- Cross bar that holds the two side walls of a robot's hull at their distance. One of the three in each robot also holds back both drive motors.
- Walls: inner faces 414 mm apart, welded and painted before the bar goes in from above. Each is 4 mm thick, with a 6.6 mm hole on the bar's axis.
- Motor bushes: bore 16 mm, centred 54 mm from each wall. Each pushes sideways with up to 550 N, forward or back.
- Dry inside the hull.
- 450 a year, all alike, so that fitters can't mix them up.

The bar must slip between walls that can no longer move apart, and still pull them to a fixed distance. I saw it to 413.5 mm: half a millimetre of play to get in, which the end screws then close by drawing the walls onto the bar.

The bushes set the diameter at 16 mm, a stock size of 6061-T6 round bar, so the outside needs no machining. With both motors pushing the same way, the bending moment is 550 × 54 = 29,700 Nmm. Over a section modulus of 402 mm³ that is 74 MPa, against a yield of about 276.

Each end has an M6 thread 15 mm deep on the axis, with the drilled hole running 3 mm further so that the tap doesn't bottom. At the hole's bottom, 18 mm in, the bending moment is 550 × 18 = 9,900 Nmm, a third of the full one, and a 6 mm hole takes only 2% off the section modulus, so the hole costs no useful strength.

The part in OpenSCAD (millimetres):

```openscad
// Tie bar.

$fn = 96;

HULL_HALF = 207;
TIE_D = 16;
TIE_PLAY = 0.5;  // a tie bar slides in between the welded and coated walls, and its screws draw them onto it
TIE_L = 2 * HULL_HALF - TIE_PLAY;
END_THREAD = 15;  // M6 in the ends of tie bars
THREAD_D = 6;
TAP_DRILL_D = 5;
eps = 0.01;

// Round hole, sunk from z = 0 downwards.
module hole(diameter, depth) {
    translate([0, 0, -depth])
        cylinder(d = diameter, h = depth + eps);
}

// Blind thread, with the tap drill's hole running on below it.
module tapped(size, drill, depth) {
    hole(size, depth);
    hole(drill, depth + size / 2);
}

difference() {
    cylinder(d = TIE_D, h = TIE_L);

    // underside
    rotate([180, 0, 0])
        tapped(THREAD_D, TAP_DRILL_D, END_THREAD);

    // top
    translate([0, 0, TIE_L])
        tapped(THREAD_D, TAP_DRILL_D, END_THREAD);
}
```
